A coil spring pushes each wheel of a pipe crawler against the wall. This part joins the spring's upper end to the wheel arm and keeps the spring straight.

Requirements, measured along the strut:
- It swings on a 5 mm shoulder screw, in a gap of 5.4 mm between a spacer and the screw's head, both 8 mm across.
- The distance from this upper anchor to the lower one varies from 47.0 to 82.2 mm.
- A guide tube with a 4 mm bore stands on the lower anchor; its mouth is 41.5 mm from that anchor's centre. The two must stay engaged over the whole stroke.
- A flange bars the way from 5.5 mm beyond the lower anchor's centre.
- The spring is 13 mm outside and 10.2 mm inside, seats 5.5 mm from the upper anchor's centre, and pushes with up to 81 N.
- At 47.0 mm this part lands on the tube's mouth and stops the arm.
- Damp and grit; 60 a year.

Both ends of the stroke fix the length. With its tip 51.5 mm from the eye, the rod reaches 4.5 mm beyond the lower anchor when shut, 1 mm short of the flange. At full stroke 10.8 mm is still inside the tube.

The rod is 3.94 mm thick and slides in the 4 mm bore with 0.06 mm of play. It only guides, as the spring's force goes from the collar straight into the eye. A 13 mm collar, 5.5 mm from the eye's centre, does two jobs: the spring seats on it, and its middle lands on the tube's mouth as the arm's stop.

The eye is milled to 5.2 mm, which leaves 0.2 mm in its gap. Its 5.05 mm hole turns on the shoulder screw with 3.5 mm of metal on each side in the middle of the eye's thickness, and 2.9 mm at the flats.

Free-cutting 303 stainless suits a sliding part in damp pipes that needs no coating. Rod, collar and round eye come off the lathe in one piece; two flats and a cross hole finish it.

The part in build123d (millimetres):

```python
"""Strut rod. z = 0 is the eye's centre, on the upper anchor; +z runs down the strut to the lower one."""

import math
from build123d import *

EYE_D = 12
EYE_W = 5.2
EYE_PIN = 5
EYE_NECK = 4.4
EYE_SEAT = 5.5
STRUT_D = 13
ROD_D = 4
ROD_L = 51.5
ROD = [(0, -EYE_D / 2), (EYE_D, -EYE_D / 2, -5.5), (EYE_D, EYE_NECK), (STRUT_D, EYE_NECK), (STRUT_D, EYE_SEAT), (ROD_D - 0.06, EYE_SEAT), (ROD_D - 0.06, ROD_L, 0.3), (0, ROD_L)]
DOWN = (Align.CENTER, Align.CENTER, Align.MAX)


def section(profile):
    """The half section of a turned profile, in the XZ plane."""
    points, ends, edges = [Vector(d / 2, 0, z) for d, z, *_ in profile], [], []
    for k, (_, _, *edge) in enumerate(profile):
        corner, size = points[k], edge[0] if edge else 0
        back, ahead = (points[k - 1] - corner).normalized(), (points[(k + 1) % len(points)] - corner).normalized()
        half = math.radians(back.get_angle(ahead)) / 2
        run = size if size >= 0 else -size / math.tan(half)
        ends.append((corner + back * run, corner + ahead * run))
        if size > 0:
            edges.append(Edge.make_line(*ends[k]))
        elif size < 0:
            edges.append(Edge.make_three_point_arc(ends[k][0], corner + (back + ahead).normalized() * (size - size / math.sin(half)), ends[k][1]))
    edges += [Edge.make_line(ends[k - 1][1], ends[k][0]) for k in range(len(ends))]
    return Face(Wire(edges))


def turn(profile):
    revolve(section(profile), Axis.Z)


def radial(angle, r, z):
    """A place on a round, with its z pointing outward."""
    return Rot(0, 0, angle) * Pos(r, 0, z) * Rot(0, 90, 0)


def drilled(d, depth, lead_in=0):
    Cylinder(d / 2, depth, align=DOWN, mode=Mode.SUBTRACT)
    if lead_in:
        Cone(d / 2, d / 2 + lead_in, lead_in, align=DOWN, mode=Mode.SUBTRACT)


with BuildPart() as rod:
    turn(ROD)
    with Locations(*[(0, side * (EYE_W / 2 + 5), EYE_NECK) for side in (-1, 1)]):
        Box(20, 10, 12, align=DOWN, mode=Mode.SUBTRACT)
    with Locations(radial(90, 5, 0)):
        drilled(EYE_PIN + 0.05, 10)

result = rod.part
```
